Design the hub of a side brush for a floor robot. There are two per robot, 200,000 a year. It carries six bought tufts of nylon bristles, 2.5 in diameter and 42 long, with 3 mm fused heads, and sweeps a radius of about 48 on hard floors with grit, hair and some damp.

Measured from the floor on the brush's axis: the steel drive shaft ends in a 2.1 mm square peg from z = 9 down to z = 4.8, with a 3 mm round shoulder above. The hub turns in a 25 mm well whose roof carries a felt washer down to z = 9. It runs at 175 rpm with 17 N mm, or 92 N mm when stalled. Owners must pull it off and push it back by hand.

Two needs conflict here: the hub must not fall off, yet it must come off by hand. A plain press fit on a 2.1 mm peg would depend on hundredths of a millimetre. So the socket is 2.3 mm square and its flats only drive. Four small ribs, each biting 0.045 mm into the fit, do the holding and crush to suit the peg.

PP is tough and cheap, and it is moulded round the tufts' heads, which locks them without glue or staples. The roots lie at a radius of 6 mm and slope down by 11.5°. Unbent, a tuft's centre line would end about 1.7 mm below the floor, so the bristles always press on it.

The hub is 22 mm across and 3.6 mm above the floor, with 1.5 mm free round it in the well. Six pockets and a ring groove core the top, which keeps thick sections out of the moulding.

The model, in OpenSCAD:

```openscad
/* Brush hub. It is moulded round the roots of the tufts. The socket's flats drive it,
   and four crush ribs hold it on the peg, so that it goes on and off by hand. */

$fn = 96;
EPS = 0.01;

DRAFT = 2;
PLAY = 0.2;
TUFTS = 6;
TUFT_D = 2.5;
TUFT_SLOPE = 11.5;
HUB_R = 11;
HUB_Z = [3.6, 9];
TUFT_ROOT = [6, 6.7];
PEG = 2.1;
PEG_Z = 4.8;
CRUSH_RIB_D = 0.3;  // ribs in the hub's socket, and how much closer than the peg they stand
CRUSH = 0.09;
HUB_FILLET = 0.8;

function lean(height, angle = DRAFT) = abs(height) * tan(angle);

TUFT_NECK = HUB_R - TUFT_ROOT[0] + 0.5;
HUB_PARTING = TUFT_ROOT[1] - lean(HUB_R - TUFT_ROOT[0], TUFT_SLOPE);

tufted = true;

low = HUB_Z[0];
high = HUB_Z[1];
socket_floor = PEG_Z - 0.2;
core_floor = low + 1.4;

// A round pocket, d across at its mouth z0, narrowing down to z1.
module round_pocket(d, z0, z1, angle = DRAFT) {
    translate([0, 0, z1])
        cylinder(h = z0 - z1 + EPS,
                 r1 = d / 2 - lean(z0 - z1, angle),
                 r2 = d / 2 + lean(EPS, angle));
}

// A square pocket that has this width at its mouth z0, narrowing down to z1.
module square_pocket(width, z0, z1, angle = 0) {
    bottom = width - 2 * lean(z0 - z1, angle);
    top = width + 2 * lean(EPS, angle);
    translate([0, 0, z1])
        linear_extrude(height = z0 - z1 + EPS, scale = top / bottom)
            square(bottom, center = true);
}

// The hub drafts both ways from the parting line, with its lower rim rounded.
module body() {
    arc_z = low + HUB_FILLET;
    arc_r = HUB_R - lean(HUB_PARTING - arc_z) - HUB_FILLET / cos(DRAFT);
    steps = 24;
    rotate_extrude($fn = 192)
        polygon(concat(
            [[0, low]],
            [for (i = [0 : steps])
                let (a = -90 + i * (90 - DRAFT) / steps)
                [arc_r + HUB_FILLET * cos(a), arc_z + HUB_FILLET * sin(a)]],
            [[HUB_R, HUB_PARTING],
             [HUB_R - lean(high - HUB_PARTING), high],
             [0, high]]
        ));
}

module ring_pocket() {
    rotate_extrude()
        polygon([[2.6, high + EPS], [2.6, high], [2.7, core_floor],
                 [4.1, core_floor], [4.2, high], [4.2, high + EPS]]);
}

module socket() {
    difference() {
        square_pocket(PEG + PLAY, high, socket_floor);
        for (k = [0 : 3])
            rotate([0, 0, k * 90])
                translate([(PEG - CRUSH + CRUSH_RIB_D) / 2, 0, socket_floor - EPS])
                    cylinder(h = high - socket_floor + 3 * EPS, d = CRUSH_RIB_D);
    }
    square_pocket(PEG + 0.5, high, high - 0.4, 40);
}

// The bristles' ends are fused to a head.
module tuft_root() {
    r = TUFT_D / 2;
    rotate_extrude()
        polygon([[0, 0], [r + 0.25, 0], [r + 0.25, 0.7], [r, 1], [r, TUFT_NECK], [0, TUFT_NECK]]);
}

difference() {
    body();

    // cored between the tufts and round the socket
    for (k = [0 : TUFTS - 1])
        rotate([0, 0, (k + 0.5) * 360 / TUFTS])
            translate([7.7, 0, 0])
                round_pocket(4.2, high, core_floor);
    ring_pocket();

    socket();

    if (tufted)
        for (k = [0 : TUFTS - 1])
            rotate([0, 0, k * 360 / TUFTS])
                translate([TUFT_ROOT[0], 0, TUFT_ROOT[1]])
                    rotate([0, 90 + TUFT_SLOPE, 0])
                        tuft_root();
}
```
